This plate joins a gym machine's arm to its upper pivot bearing.

Datum: the pivot axis; x along the arm, y away from the user, z = 0 on top of the arm tube.
- The tube is S235, 50 wide and 3 thick. It starts at x = 30 and lies between y = 20 and 70.
- An upright steel plate stands below z = 0, from x = 88 to 98.
- The bearing sits in a steel cup of 60 diameter, from z = -3 to 12, bored after joining.
- A fixed bracket starts at z = 15. Behind the pivot, stay within 100 of the axis.
- A cover of 1.5 mm ABS strip hangs below the plate and is sprung round the hub at 65.5 inside radius, from the tube's outer side round the back to -38° from x. It needs 5 mm pins to rest on.

A full-stack pull of 235 N downward at 1,018 mm, plus the arm's own weight, puts about 3 kN on the bearing, along the arm. The arm is powder coated. 400 a year.

The 3 kN pulls at the pivot, while the tube lies 45 mm to one side of it, so the plate is also bent in its own plane by about 140 N m. Flat steel is strong in that direction. Across the 80 mm wide tab it comes to about 11 MPa in 12 mm plate.

The thickness is set by the cup: 12 mm holds it over most of its 15 mm length and ends flush with its top, 3 mm under the bracket. The plate is S235, laser cut, drilled, welded to the tube and coated with it.

A disc of 70 mm radius surrounds the cup's 60.3 mm hole. The tab runs out to x = 100, so it lies on 70 mm of the tube and ends just past the upright plate. Three 5 mm holes at 63 mm radius, at 120°, -120° and -50°, take spring pins whose outer sides touch the cover at 65.5 mm.

The model, in FreeCAD:

```python
"""Hub plate. Here z = 0 is the middle of its thickness, 6 mm above the top of the arm tube."""

from math import cos, radians, sin, sqrt
import FreeCAD as App
import Part
from FreeCAD import Vector

THICK_PLATE = 12
CUP_D = 60
HUB_R = 70
HUB_TAB = 100
HUB_COVER_R = 67
HUB_COVER_T = 1.5
HUB_PIN_D, HUB_PIN_ANGLES = 5, (-50, -120, 120)
HUB_PIN_R = HUB_COVER_R - HUB_COVER_T - HUB_PIN_D / 2

Z_BOTTOM = -THICK_PLATE / 2


def polar(r, angle):
    return Vector(r * cos(radians(angle)), r * sin(radians(angle)), Z_BOTTOM)


# round hub with a square tab on the +x side
p1 = Vector(0, HUB_R, Z_BOTTOM)
p2 = Vector(HUB_TAB, HUB_R, Z_BOTTOM)
p3 = Vector(HUB_TAB, -10, Z_BOTTOM)
p4 = Vector(sqrt(HUB_R**2 - 10**2), -10, Z_BOTTOM)
outline = Part.Wire([
    Part.LineSegment(p1, p2).toShape(),
    Part.LineSegment(p2, p3).toShape(),
    Part.LineSegment(p3, p4).toShape(),
    Part.Arc(p4, polar(HUB_R, 225), p1).toShape(),
])
plate = Part.Face(outline).extrude(Vector(0, 0, THICK_PLATE))

# outer corners of the tab
corners = [
    e for e in plate.Edges
    if e.BoundBox.XMin > HUB_TAB - 0.01 and e.BoundBox.ZLength > THICK_PLATE / 2
]
plate = plate.makeFillet(6, corners)

# cup and pin holes
holes = [Part.makeCylinder((CUP_D + 0.3) / 2, THICK_PLATE, Vector(0, 0, Z_BOTTOM))]
for a in HUB_PIN_ANGLES:
    holes.append(Part.makeCylinder(HUB_PIN_D / 2, THICK_PLATE, polar(HUB_PIN_R, a)))
plate = plate.cut(holes)

result = plate
Part.show(result)
```
